A large servo draws the release pin of a drone's cargo hook. It hangs from a flat 8 mm aluminium cross and needs a bracket.

Datum: the servo's shaft axis, at the underside of its ears; x toward the hook, y up, z along the shaft toward the crank.
- Servo: case 66 by 30 mm, its middle at x = -16.5, passing through the ear plane. Four 4.5 mm ear holes on 75 by 17.8 mm about that middle.
- Cross: flat underside at y = 44. It can be tapped M4 at x = -13 and x = -37, z = 37.
- Keep clear: the pin's 30 mm knob slides along the line y = 0, z = 39. The hook's fork hangs from the cross down to y = -11, from x = 18 on, between z = 21 and z = 57.
- Load: at stall the crank pushes back with 600 N along x, at y = 10, z = 30.
- Rain and vibration. 100 a year.

The ears and the cross are square to each other, so one bend in a sheet joins them. I use 4 mm 5052-H32 with a 6 mm inside radius, as a sheet this thick may crack at less than 1.5 times its thickness.

The upright part is a 94 by 42 mm frame round a 66.6 by 30.6 mm opening for the case, with M4 threads under the four ears. The stall force runs 30 mm in front of this sheet, 32 mm from its middle, and twists its neck. The same force twists the foot as hard, between the bend and its screws. In a 3 mm sheet that would be about 110 MPa in shear: close to yield, with no margin. In 4 mm, 3 × 600 N × 32 mm / (60 mm × (4 mm)²) is 60 MPa in both, a little over half of yield. Above the frame a 60 mm wide neck rises to the bend. The foot runs 50 mm toward the crank's side, along the cross, and stays 25 mm above the knob.

Two M4 screws hold the foot. The stall force acts 34 mm below the cross: 600 N × 34 mm over the 24 mm between the screws is 850 N each, which an M4 holds easily. At 100 a year, laser and press brake need no special tool.

CAD program (OpenSCAD, mm):

```openscad
// Servo bracket. In the servo's axes: x toward the hook, y up, z along its shaft.

$fn = 96;
eps = 0.01;

M4 = 4;
M4_CLEAR = 4.5;
DECK_T = 4;
ROOT_H = 40;
CROSS_T = 8;
JAW_AT = [-13, -91];
HOOK_PIN_D = 10;
HOOK_KNOB_X = 120;
CRANK = 10;
CRANK_PIN = [6, 10];
SERVO_Y = -39;
SERVO_SHEET = 4;
SERVO_FOOT_SCREWS = [[140, -2], [164, -2]];
DECK_TOP = ROOT_H + DECK_T;
CROSS_Z = -DECK_TOP - CROSS_T;
HOOK_Z = JAW_AT[1] - HOOK_PIN_D / 2;
SERVO_X = HOOK_KNOB_X - CRANK_PIN[0] / 2 + CRANK;
BOTH = [-1, 1];

SERVO = [66, 30, 56];
SERVO_EARS = [83, 75, 17.8, 4];
SERVO_AXIS = 16.5;
SERVO_MID = SERVO_AXIS - SERVO[0] / 2;
SERVO_SCREWS = [for (i = BOTH, j = BOTH) [SERVO_MID + i * SERVO_EARS[1] / 2, j * SERVO_EARS[2] / 2]];
SERVO_PLATE = [94, 42];
SERVO_NECK = 60;
SERVO_FOOT = 50;
SERVO_BEND = 6; // inside radius: 1.5 times the sheet, so that it doesn't crack
SERVO_RISE = CROSS_Z - HOOK_Z;

t = SERVO_SHEET;

module rounded_rectangle(size, r) {
    translate([r, r])
        offset(r = r)
            square([size[0] - 2 * r, size[1] - 2 * r]);
}

module bend_outline(inset) {
    translate([-SERVO_RISE - inset, inset - t])
        rounded_rectangle([2 * SERVO_RISE, 2 * SERVO_FOOT], SERVO_BEND + t - inset);
}

module bent_sheet() {
    translate([SERVO_MID, 0, 0])
        rotate([90, 0, 90])
            linear_extrude(SERVO_NECK, center = true)
                intersection() {
                    difference() {
                        bend_outline(0);
                        bend_outline(t);
                    }
                    translate([0, -t])
                        square([SERVO_RISE, SERVO_FOOT]);
                }
}

module bracket() {
    difference() {
        union() {
            bent_sheet();
            translate([SERVO_MID, 0, -t / 2])
                cube([SERVO_PLATE[0], SERVO_PLATE[1], t], center = true);
        }

        // servo body
        translate([SERVO_MID, 0, -t / 2])
            cube([SERVO[0] + 0.6, SERVO[1] + 0.6, t + 2 * eps], center = true);

        // tapped holes for the servo's ears
        for (p = SERVO_SCREWS)
            translate([p[0], p[1], -t - eps])
                cylinder(d = M4, h = t + 2 * eps);

        // clearance holes in the foot
        for (p = SERVO_FOOT_SCREWS)
            translate([SERVO_X - p[0], SERVO_RISE + eps, p[1] - SERVO_Y])
                rotate([90, 0, 0])
                    cylinder(d = M4_CLEAR, h = t + 2 * eps);
    }
}

bracket();
```
